Two slides in parallel channels must move in opposite directions, and this lever links them, through millions of strokes; 25 are made a year. Taken from its pivot axis, one slide's 6 mm pin travels on a line 15 mm below and the other's on a line 15.5 mm above; the lower pin goes from 9.4 mm behind the pivot to 0.6 mm ahead (1.6 at the longest stroke) while the upper does the reverse, each pressing with up to 164 N. The lever turns on an 8.97 mm bronze journal between a collar and a bolt head 6.1 mm apart, passes 0.1 mm over the slides, whose pins stand 5 mm out, and must keep the slides from lifting; a wall stands 31 mm behind the pivot, and the place is dusty.

The pins run on straight lines while the lever swings, so their distance from the pivot changes: 15 to 17.7 mm below, 15.5 to 18.3 mm above. Open slots let them slide. Each slot starts 11 mm from the pivot, which leaves 1 mm behind the nearer pin, and the 50 mm length carries the prongs 3.7 mm past the outermost one.

Slots of 6.05 mm hold backlash at the pins to about 0.05 mm. The width of 19 mm leaves prongs of 6.5 mm; bending there is 164 × 7.3 / 42 = 29 MPa, so wear decides the material. I mill it from O1, harden it, and grind the faces, the 9 mm bore and both slots.

The 6 mm thickness leaves 0.1 mm of float, and the flat underside holds the slides down. At full lean it clears the rear wall by 11 mm. The corners are cut off by 3 mm.

CAD program (CadQuery, mm):

```python
"""Rocker."""

import cadquery as cq

BEVEL = 0.5
LEAD_IN = 0.3
PIN_D = 6
ROCKER_L, ROCKER_W, ROCKER_T = 50, 19, 6
PRONG_BEVEL = 3
FORK_DEPTH = 14  # the pins never reach the forks' bottoms
FORK_PLAY = 0.05
JOURNAL_D = 9
FORK_W = PIN_D + FORK_PLAY


def flat_faces(part):
    """The edges of a flat piece's two broad faces."""
    return part.faces("<Z or >Z").edges()


rocker = (
    cq.Workplane("XY")
    .rect(ROCKER_W, ROCKER_L)
    .extrude(ROCKER_T)
    .edges("|Z")
    .chamfer(PRONG_BEVEL)
    .pushPoints([(0, ROCKER_L / 2), (0, -ROCKER_L / 2)])
    .slot2D(2 * FORK_DEPTH, FORK_W, 90)
    .cutBlind(ROCKER_T)
)
rocker = flat_faces(rocker).chamfer(BEVEL)
for side in (">Z", "<Z"):
    rocker = (
        rocker.faces(side)
        .workplane(origin=(0, 0, 0))
        .cskHole(JOURNAL_D, JOURNAL_D + 2 * LEAD_IN, 90)
    )

result = rocker
```
